When the grids of an ion source are taken out, its quartz cup is pushed forward by springs with about 80 N. This part must catch it, and must come off from the front so that the cup can be removed. Zero is the front face of the earthed ring that you fasten to; its bore is 282 mm. The cup is 250 mm across and runs on forward. Its rim, 280 mm across, has its front face at -1.2 mm in use and must not be touched then. A plate at 1,200 V lies at +15.8 mm: stay below +10. Live contacts begin outside a 318 mm circle up to +3 mm and lean in to 311 mm at +10. Vacuum, up to 350 °C; 40 a year.

The cup's rim is the only thing to catch, so the part is a ring that overlaps it. Its bore is 260: that clears the cup's wall by 5 and covers the rim by 10 all round. Lying flat on the earthed ring, it leaves the rim its 1.2 mm in use and takes the springs' push only when the grids are out.

The flange is 3 thick and 306 across, with six 4.5 holes for M4 screws on a 294 circle. Each screw then takes about 13 N. A collar 3 thick along the bore rises to 8 and makes the section an angle, much stiffer than the flat ring. It still leaves 7.8 to the live plate.

It is turned from 304L plate, which stands the heat and the vacuum bare, and then drilled.

The model, in FreeCAD:

```python
"""Chamber retainer."""

import FreeCAD as App
import Part
from FreeCAD import Vector
from math import cos, radians, sin

CLEAR = {4: 4.5, 5: 5.5, 6: 6.6}  # clearance holes
RETAINER_D, RETAINER_BORE, RETAINER_T, RETAINER_H, RETAINER_SCREW_R = 306, 260, 3, 8, 147
FINGERS = 6


def angles(count, start=0):
    return [start + 360 * i / count for i in range(count)]


def circle(radius, count, start=0):
    return [Vector(radius * cos(radians(a)), radius * sin(radians(a)), 0) for a in angles(count, start)]


RETAINER_SCREWS = circle(RETAINER_SCREW_R, FINGERS)


def ring(outside, bore, height):
    return Part.makeCylinder(outside / 2, height).cut(Part.makeCylinder(bore / 2, height))


retainer = ring(RETAINER_D, RETAINER_BORE, RETAINER_T)
retainer = retainer.fuse(ring(RETAINER_BORE + 2 * RETAINER_T, RETAINER_BORE, RETAINER_H)).removeSplitter()
retainer = retainer.cut([Part.makeCylinder(CLEAR[4] / 2, RETAINER_H, p) for p in RETAINER_SCREWS])

result = retainer
Part.show(result)
```
